Eight open pockets in the front of a clutch cup hold greased rollers and small springs. They need a cover, 50,000 a year. Heights are from the cup's front rim.
- The pockets reach out to 37.2 mm diameter; the cup is 45 mm.
- A pinion's race, 27 mm in diameter, turns in the middle. Pushed back, it stands 0.2 mm above the rim.
- Two half washers lie on the cover and stop the race from coming forward. The race needs 0.1 to 0.3 mm of end play beneath them.
- The cover must pass over pinion teeth of 25.8 mm tip diameter.
- A sheet cap, 45 mm inside with a 1.5 mm inner corner, clamps everything. Its flat inside face lies at 1.2.
- Rollers and springs touch the cover only lightly.

The thickness does two jobs: it closes the pockets and sets the pinion's end play. The race stands 0.2 mm above the rim, so a 0.4 mm ring leaves 0.2 mm, the middle of what is allowed.

The ring is blanked from hardened spring strip, which stays flat and stands the rollers' ends rubbing on it. Tumbling takes off the burrs that would otherwise lift the half washers.

The bore is 27.4 mm. It passes over the teeth and drops round the race, which locates the ring before the cap goes on. The outside is 44.4 mm, just clear of the cap's rounded corner at the ring's top edge. That leaves a broad band outside the pockets for clamping against the cup's rim.

The part in CadQuery (millimetres):

```python
"""Washer."""

import cadquery as cq

RACE_D = 27
WASHER_T, WASHER_D, WASHER_BORE = 0.4, 44.4, RACE_D + 0.4

washer = (
    cq.Workplane("XY")
    .circle(WASHER_D / 2)
    .circle(WASHER_BORE / 2)
    .extrude(WASHER_T)
)

result = washer
```
